A belt's idler turns on an axle with an M12 stud. The stud passes through a 10 mm plate, in a slot that lets it move 10 mm either way along the belt. I need the piece on the stud by which a screw pulls the axle back and tensions the belt.

Measure from the stud's axis at mid-slot and from the plate's outer face. The stud reaches 29 mm beyond that face and must also take a 24 mm washer, 2.5 thick, and a lock nut 14.4 high. The tensioning screw is an M6 x 35, parallel to the slot and 5 mm above the face. Its head bears on the far side of a fixed lug that stands from 50 to 58 mm behind the axis. The belt pulls the axle with up to 550 N. Two per machine, 24 a year, in sawdust.

Washer and nut take 16.9 mm of the stud's 29, so the block can be 12.1 mm thick at most. I take 10 mm S235 plate, which also puts the screw, 5 mm up, in the middle of its edge. The outline and the 13.5 mm stud hole are laser-cut; then the edge is drilled and tapped M6.

The block reaches 36 mm behind the axis. With the stud fully back, 4 mm remain to the lug. With it fully forward, the screw still has 3 mm of thread, enough to start drawing the slack belt. The tapped hole is 28 mm deep, so the screw does not bottom at the tight end, where 23 mm of it is inside.

At 28 mm high, the block supports the whole washer. The belt's 550 N puts about 27 MPa on the screw's 20 mm². Zinc plating keeps the thread free.

CAD program (CadQuery, mm):

```python
"""Tension block."""

import cadquery as cq

PLATE = 10
SHEET = 2
CLEAR = {3: 3.4, 4: 4.5, 5: 5.5, 6: 6.6, 8: 9, 10: 11, 12: 13.5, 16: 17.5, 22: 22.5}
TENSION_BLOCK = ((-14, 36), 28)
TENSION_THREAD = 28
AXLE_STUD = (12, 39)


span, height = TENSION_BLOCK
block = (
    cq.Workplane("XY")
    .moveTo(sum(span) / 2, 0)
    .rect(span[1] - span[0], height)
    .extrude(PLATE)
    .edges("|Z")
    .fillet(SHEET)
    .faces(">Z")
    .workplane(origin=(0, 0, PLATE))
    .hole(CLEAR[AXLE_STUD[0]])
    .faces(">X")
    .workplane(origin=(span[1], 0, PLATE / 2))
    .hole(6, TENSION_THREAD)
)

result = block
```
